Each side of our mobile base rides on a rocking beam, and this part holds the beam's pivot pin to the frame. Take the corner of the side frame as datum: an upright web, and a flange at its foot, joined by a bend of 3 mm inner radius. The pin is 12 mm thick and 42 mm long, starts at the web and lies 31 mm above the flange. An M6 screw through the web holds it endways. The beam is 24 mm wide, its middle 23 mm from the web, with a 1 mm bush flange on each face; its underside is 19 mm above the flange. Two M6 screws come up through the flange, 15 and 31 mm from the web, below the pin, and enter up to 9 mm.

Fully loaded, the beam pushes up with 340 N along a line 57 mm out from the web; allow three times that for sills. A buffer stands 16 mm ahead of the pin's axis, and the tyre begins 62 mm from the web. The brake, which rides on the beam, is nearer: it begins 43 mm from the web and reaches forward to 8 mm behind the pin's axis. We need 400 a year.

The push acts outside the pin's supports, so the outer one carries more than the whole load: 340 x (57 - 5) / 34 = 520 N, or 1.6 kN with shocks. I hold the pin on both sides of the beam, in a clevis milled from 6061-T6 flat bar.

The slot is 26.2 mm wide: beam, two bush flanges and 0.2 mm of play. That leaves lugs of 9.9 mm at the web and 5.9 mm outside. The outer lug ends flush with the pin, 1 mm short of the brake, so it can't grow outward. Beside the bore the outer lug has (26 - 12) x 5.9 = 83 mm², so 1.6 kN gives 19 MPa.

The bore is reamed through both lugs before the slot parts them, which keeps the two holes in line. The floor is 12 mm thick, enough for the screws' 9 mm of thread, and leaves 7 mm below the beam. A 3 mm chamfer along the foot clears the frame's bend. The top is rounded about the pin at 13 mm radius, inside the room before the buffer.

CAD program (OpenSCAD, mm):

```openscad
// Pivot block. A clevis that stands in the corner of the side frame, below the pivot.

$fn = 96;
eps = 0.01;

function two(x, about = [0, 0]) = [for (i = [1, -1]) [about[0] + i * x, about[1]]];

BREAK = 0.5;  // lead-in chamfer
PLATE_T = 3;
BASE_Z = 46;
BASE_T = 4;
BASE_TOP = BASE_Z + BASE_T;
WEB_X = 80;
PIVOT_Y = -50;
PIVOT_Z = 84;
CARRIER_X = 106;
CARRIER_W = 24;
PIN_D = 12;
PIN_L = 42;
BUSH_FLANGE_T = 1;
CLEVIS_X = WEB_X + PLATE_T;
CLEVIS_Z = BASE_TOP + PLATE_T;
// the pivot block; its chamfer clears the side frame's bend
CLEVIS_W = 26;
CLEVIS_FLOOR = 12;
CLEVIS_CHAMFER = 3;
CLEVIS_GAP = CARRIER_W + 2 * BUSH_FLANGE_T + 0.2;
CLEVIS_HOLES = two(8, [CARRIER_X, PIVOT_Y]);

axis = PIVOT_Z - CLEVIS_Z;

module profile() {
    translate([-CLEVIS_W / 2, 0]) square([CLEVIS_W, axis]);
    translate([0, axis]) circle(d = CLEVIS_W);
}

module pin_hole() {
    translate([0, 0, axis]) rotate([0, 90, 0]) {
        translate([0, 0, -eps]) cylinder(h = PIN_L + 2 * eps, d = PIN_D);
        translate([0, 0, PIN_L - BREAK])
            cylinder(h = BREAK + eps, r1 = PIN_D / 2, r2 = PIN_D / 2 + BREAK + eps);
    }
}

module bottom_chamfer() {
    rotate([90, 0, 0])
        linear_extrude(CLEVIS_W + 2, center = true)
            polygon([
                [-eps, -eps],
                [CLEVIS_CHAMFER + eps, -eps],
                [-eps, CLEVIS_CHAMFER + eps]
            ]);
}

difference() {
    rotate([90, 0, 90]) linear_extrude(PIN_L) profile();

    bottom_chamfer();
    pin_hole();

    translate([CARRIER_X - CLEVIS_X - CLEVIS_GAP / 2, -CLEVIS_W / 2 - 1, CLEVIS_FLOOR])
        cube([CLEVIS_GAP, CLEVIS_W + 2, 2 * axis]);

    for (p = CLEVIS_HOLES)
        translate([p[0] - CLEVIS_X, p[1] - PIVOT_Y, -1])
            cylinder(h = CLEVIS_FLOOR + 2, d = 6);  // tapped
}
```
